- A soft edge that covers the joint between a robot's wrist and its hand, where people may touch it.
- z = 0 is the end face of the wrist's collar, 50 mm across. The part should not stand out beyond that edge.
- It is held by a metal rim on the same axis: a seat of 42.4 mm from z = 0 to 1.5, then a bead of 43.6 mm up to z = 2.4, tapering away by z = 3.
- It must cover at least 10 mm past z = 0, and come off and on by hand.
- Carries no load; dry rooms, 5 to 35 °C.
- Yearly need: 3,000.

Something that is soft to touch and snaps over a bead by hand wants to be rubber. I choose EPDM, pressed in a mould with a ring that splits to free the outside.

An inward lip, 1.5 mm thick with a bore of 42.2 mm, sits behind the bead. To get there it stretches to 43.6 mm, or 3.3%, which a hand can manage, and afterwards it grips the seat with 0.2 mm of squeeze. Past the lip the bore opens to about 44 mm and clears the bead.

The sleeve is 48 mm outside with a 2 mm wall and 11.5 mm long. Three ribs at 1.6 mm pitch bring it to 49.1 mm, and a raised tab with a sunken panel to 49.6 mm, both still inside the collar's edge. Ribs and tab carry nothing.

The part in CadQuery (millimetres):

```python
"""Cuff. The end of the hand's cuff, along Z from the collar."""

import cadquery as cq

SEAM = 0.2  # the lip's bore is smaller than its seat by this much, and so grips it
COLLAR_END = 41.5
CUFF_SEAT_D = 42.4
CUFF_LIP = 1.5
CUFF_END, CUFF_D, CUFF_WALL, CUFF_RIBS, CUFF_RIB_PITCH = 53, 48, 2, 3, 1.6
STRAP_W, STRAP_FROM, STRAP_HIGH, STRAP_HEM = 5.5, 2, 0.8, 0.9


def half_section(*corners):
    """The sketch that a round piece is revolved from: (diameter, z) at each corner."""
    return cq.Workplane("XZ").polyline([(d / 2, z) for d, z in corners]).close()


def ring(bore, outside, height):
    return cq.Workplane("XY").circle(outside / 2).circle(bore / 2).extrude(height)


bore, length = CUFF_D - 2 * CUFF_WALL, CUFF_END - COLLAR_END
strap = length - STRAP_W / 2 - 0.5


def strap_piece(width, over, under):
    """A slot on the cuff's side, from `under` to `over` above its outside."""
    reach = 2 * (CUFF_D / 6 - STRAP_FROM)
    return (
        cq.Workplane("XZ")
        .center(CUFF_D / 6, strap)
        .slot2D(reach + width, width)
        .extrude(CUFF_D)
        .intersect(ring(CUFF_D + 2 * under, CUFF_D + 2 * over, length))
    )


cuff = half_section(
    (CUFF_SEAT_D - SEAM, 0),
    (CUFF_D, 0),
    (CUFF_D, length),
    (bore, length),
    (bore - 0.3, CUFF_LIP),
    (CUFF_SEAT_D - SEAM, CUFF_LIP),
).revolve(360, (0, 0), (0, 1))  # its lip is stretched over the flange's bead

for k in range(CUFF_RIBS):
    rib = cq.Solid.makeTorus(
        CUFF_D / 2 - 0.1,
        CUFF_RIB_PITCH * 0.4,
        cq.Vector(0, 0, (k + 0.5) * CUFF_RIB_PITCH),
        cq.Vector(0, 0, 1),
    )
    cuff = cuff.union(cq.Workplane(obj=rib))

# the tab of its strap, and the sunken panel inside the tab's hem
cuff = cuff.union(strap_piece(STRAP_W, STRAP_HIGH, -CUFF_WALL / 2))
cuff = cuff.cut(strap_piece(STRAP_W - 2 * STRAP_HEM, 2 * STRAP_HIGH, STRAP_HIGH / 2))

result = cuff
```
